Three motor wires, each about 1.8 mm thick, lie along the top of a racing quadcopter's arm and need a guard against propeller fragments, grass and concrete. The arm is 9.2 mm wide and flat on top. Measured from the frame's centre, the guard's inner end tucks into a fairing at 39.4 mm, whose mouth is 9.6 mm wide and 4.8 mm high at the middle, and the motor's body begins at about 91 mm. From its middle the mouth's roof falls straight to 1.7 mm at one edge; towards the other it is still 4 mm high at 3.8 mm out, then drops to 2 mm at the edge. The fairings on the left arms mirror those on the right. Cloth tape wound round arm and guard holds it down. There are four arms on each craft and the same part should suit them all, so the yearly need is 20,000.

The guard has the same section from end to end, so I saw it from an extruded polycarbonate channel. Polycarbonate takes a blow without shattering. One saw length of 39.6 mm runs from the fairing to 79 mm, which leaves 12 mm for the wires to rise into the motor.

The base is 9.2 mm wide, flush with the arm, so the tape lies flat down both sides. The channel is 5.9 mm wide at its mouth and takes the three wires side by side. Its roof peaks at 4.4 mm, which leaves about 0.3 mm under the fairing, and the wall is about 0.8 mm at its thinnest.

The section is lopsided, but turning a piece end for end gives the opposite hand, so one extrusion serves every arm.

The model, in build123d:

```python
"""Wire cover. X runs along the arm from the middle of the cover's length, 59.2 mm from the frame's centre; Z is measured from the arm's top."""

from build123d import *

COVER_IN, COVER_OUT = 39.4, 79
COVER_OUTSIDE = [(-4.6, 0), (-4.6, 1.5), (0, 4.4), (0.5, 4.4), (1.9, 4), (2.3, 4), (3.6, 3.5), (4.6, 1.8), (4.6, 0)]
COVER_CHANNEL = [(3.3, 0), (3.3, 2), (2.8, 2.8), (0.2, 3.5), (-2.6, 1.8), (-2.6, 0)]  # three 20 AWG phase wires

with BuildPart() as cover:
    with BuildSketch(Plane.YZ):
        Polygon(*reversed([*COVER_OUTSIDE, *COVER_CHANNEL]), align=None)
    extrude(amount=(COVER_OUT - COVER_IN) / 2, both=True)

result = cover.part
```
